The front of a drone's polyethylene spray tank rests on a load cell through this piece. Datum: the cell's rear screw, on the centreline; x aft.

- Below: the cell's flat foot, x = −11 to 8 and 16 mm wide. Two M3 screws come up through it at x = −7 and 0 and end 4 mm above it.
- Above: the tank's flat seat, from x = −18, where it is 59 mm wide, to x = 7, where it is 22 mm wide. Rounded corners bound its sides and rear; in front it is open and ends at the tank's front wall.
- Load: about 150 N with a full tank, 450 N in a hard landing.
- The tank must not creep or be pierced.
- Crop chemicals and wash water reach it.
- 1,200 a year.

Polyethylene creeps under a small hard foot, so the pad's job is area. The bare foot offers under 300 mm². A trapezium 58 mm wide in front and 22 mm behind covers nearly the whole flat seat, with about 880 mm² in contact. Pressure in a hard landing falls from about 1.6 to 0.5 MPa. At the sides and rear the outline stays inside the seat's rounded corners, where an edge would dig in; in front, where there are none, it reaches just past the tank's wall.

The plate is 4.76 mm thick. The screws get 4 mm of thread and still end below the top face, so they can't touch the tank. Its wings overhang the foot by up to 21 mm; bending there stays near 30 MPa at most.

A flat outline with two holes suits laser cutting from 6061 sheet, with no tool to pay for. The two M3 threads are then drilled and tapped, and the plate is anodised against the spray.

The part in CadQuery (millimetres):

```python
"""Tank pad. Spreads the load over the whole seat in the tank's front."""

import cadquery as cq

CELL_PLATE = 4.76
PAD_SCREWS = (-7, 0)

half = [(-19, 29), (5, 11)]
holes = [(x, 0) for x in PAD_SCREWS]
d = 3

plate = (
    cq.Workplane("XY")
    .polyline(half + [(x, -y) for x, y in half[::-1]])
    .close()
    .extrude(CELL_PLATE)
    .edges("|Z")
    .fillet(3)
    .faces(">Z")
    .workplane(origin=(0, 0, 0))
    .pushPoints(holes)
    .hole(d)
)

result = plate
```
